This part draws 6 to 8% hydrogen peroxide from the bottom of a robot's tank, up to a hose fitting in the roof.

Heights are from the tank's inner floor.
- The fitting has a plain socket that grips a 6 mm tube. Its mouth is at 116.6 mm and it is 8 mm deep.
- The part goes in from above together with the fitting, through a 10 mm threaded hole.
- The pump takes 100 ml a minute.
- As little as possible should stay behind. The liquid covers about 750 cm² of floor.
- The floor may sag a little under a full tank, and the tube must never stand on it or be shut off by it.
- It stays wet for years and can't be seen or reached in service.
- Needed: 150 a year.

The socket settles the outside diameter at 6 mm, and a tube of that size also drops through the 10 mm hole. What is left to choose is material, wall and length.

Stainless steel 304 stays straight and resists the peroxide, once passivated. A soft plastic tube could curl off the floor over the years and strand liquid that nobody sees. A wall of 0.5 mm leaves a 5 mm bore, where 100 ml a minute moves at only 85 mm/s, so the pump hardly feels it.

The lower end stops 4 mm above the floor. That gap strands about 750 × 0.4 = 300 ml, and keeps the mouth open if the floor moves. The upper end fills the socket's full depth, which makes the length 116.6 + 8 - 4 = 120.6 mm. It is sawn square from stock tube, with no other feature.

CAD program (build123d, mm):

```python
"""Dip tube. Its lower end is at z = 0, which lies 4 mm above the tank's inner floor.

The heights among the constants, such as CAB_Z and TANK_Z, are from the ground under the robot.
"""

from functools import cache
from build123d import *

PLATE_T = 3
CAB_Z = 365
FLOOR_TOP = CAB_Z + PLATE_T
DRIP_T = 1
DRIP_TOP = FLOOR_TOP + DRIP_T
TANK_H = 126
TANK_WALL = 4
TANK_REST = (240, 20, 6)
TANK_Z = DRIP_TOP + TANK_REST[2]
TANK_TOP = TANK_Z + TANK_H
BOSS_T = 3
SEAL_SET = 1.6
RISER_D = 6
RISER_WALL = 0.5
RISER_SOCKET = 8
TAIL_THREAD = 10
CUT = Mode.SUBTRACT


@cache
def ring(d, bore, t):
    with BuildPart() as part:
        with BuildSketch():
            Circle(d / 2)
            Circle(bore / 2, mode=CUT)
        extrude(amount=t)
    return part.part


PORT_TOP = TANK_TOP + BOSS_T + SEAL_SET
DIP_TUBE_Z = TANK_Z + TANK_WALL + 4
DIP_TUBE_L = PORT_TOP - TAIL_THREAD + RISER_SOCKET - DIP_TUBE_Z

result = ring(RISER_D, RISER_D - 2 * RISER_WALL, DIP_TUBE_L)
```
